A sprung contact brings 1 kV to the electrostatic chuck, up through the aluminium electrode that carries 13.56 MHz bias. It needs an insulating holder that can be fitted from below.

Datum is the electrode's underside. The hole is threaded M10 for the first 18 mm, then 8 mm plain up to 38, where the ceramic chuck begins. The chuck is bonded on and must not be pushed.

The contact's body is 4.03 mm in diameter and reaches 12 mm below datum, with a thinner solder tail beyond. Its collar, 4.8 mm across and 2 high, must sit with its underside at datum, and the contact goes in from the top. Below the electrode, a helium fitting 13 mm across flats is centred 23 mm to one side, and a live 12 mm RF rod 22 mm to the other.

This side is in air, near room temperature. Build 20 a year.

The holder must insulate and also carry a thread, so it is turned from PEEK rod, which is tough enough for an M10 screw.

A stud with 14 mm of thread length, relief included, screws into the electrode until the 13 mm head meets the underside. Above it a 7.6 mm neck runs in the 8 mm hole and ends at 37.8 mm, 0.2 short of the chuck, so tightening can't push on the bond.

The contact is pressed in through a 5 mm bore until its collar lands on the step at datum. Below that the bore is 4 mm, and its interference of 0.03 mm grips the contact over 12 mm. The thinnest wall is (7.6 - 5) / 2 = 1.3 mm, so 1 kV means about 0.8 kV/mm, a small part of what PEEK withstands.

The 14 mm long head covers the contact's body, and its 13 mm diameter leaves at least 9 mm to the helium fitting and the RF rod.

CAD program (OpenSCAD, mm):

```openscad
// Feed sleeve. It insulates the chuck's contact from the electrode.

$fn = 96;

ELECTRODE_Z = [-60, -42, -22];
PROBE_D = 4;
PROBE_COLLAR = 4.8;

top = ELECTRODE_Z[2] - ELECTRODE_Z[0] - 0.2;

head_d = 13;
head_z = -14;
lead_in = 0.5;

// An outside thread on the z axis, with a relief at its root (DIN 76) and a chamfered tip.
d = 10;
pitch = 1.5;
tip = 14;
crest = d / 2;
core = crest - 0.8 * pitch;
relief = 2 * pitch;

// The profile (radius, z) turned about z.
rotate_extrude()
    polygon([
        [PROBE_D / 2, head_z],
        [head_d / 2 - lead_in, head_z],
        [head_d / 2, head_z + lead_in],
        [head_d / 2, 0],
        [core, 0],
        [core, relief],
        [crest, relief],
        [crest, tip - (crest - core)],
        [core, tip],
        [core, top],
        // the contact is pressed in until its collar seats
        [(PROBE_COLLAR + 0.2) / 2, top],
        [(PROBE_COLLAR + 0.2) / 2, 0],
        [PROBE_D / 2, 0]
    ]);
```
